A brittle ring magnet, 9.5 mm across, rides on an air piston. In front of it sits a soft cushion that stops the piston at the end of every outward stroke. A part between the two must keep the stop load off the magnet.

- It is clamped between the rod's shoulder, 5.92 mm across, and the piston's hub, 5.9 mm across.
- The magnet sits round the hub, whose end stands 0.1 mm proud of it.
- The rod's pilot, 4.17 mm in diameter, passes through it.
- The cushion in front is 8.4 mm across and presses with 55 N, plus the impact at up to 500 mm/s.
- The cylinder bore is 10 mm, and the part must not touch it.
- The piston must sit square on the rod.
- Position switches outside the bore must still sense the magnet.
- At most 2 mm long. 40,000 a year.

The switches sense the magnet from outside, so the part must be non-magnetic; steel would draw off some of the field. Aluminium 6061-T6 is light and parts cleanly from bar.

It is a disc 9.6 mm across and 1.5 mm thick. That covers the whole magnet and backs the whole cushion, yet leaves 0.2 mm all round to the bore. The cushion's load reaches about 1.2 mm beyond the clamped hub, a shorter overhang than the disc is thick, so bending is slight.

The piston seats on this disc, so any wedge in it would tilt the piston. After parting, both faces are therefore faced parallel. The 4.3 mm bore clears the rod's pilot by 0.13 mm; the piston has its own fit on the pilot, and the disc needn't locate anything. The bore is countersunk 0.2 mm on the shoulder side, and the rims are broken by the same amount.

The part in CadQuery (millimetres):

```python
"""Magnet holder."""

import cadquery as cq

BREAK = 0.2
HOLDER_D, HOLDER_T, HOLDER_BORE = 9.6, 1.5, 4.3

holder = (
    cq.Workplane("XY")
    .circle(HOLDER_D / 2)
    .extrude(HOLDER_T)
    .edges("%CIRCLE")
    .chamfer(BREAK)
    .faces("<Z")
    .workplane(origin=(0, 0, 0))
    .cskHole(HOLDER_BORE, HOLDER_BORE + 2 * BREAK, 90)
)

result = holder
```
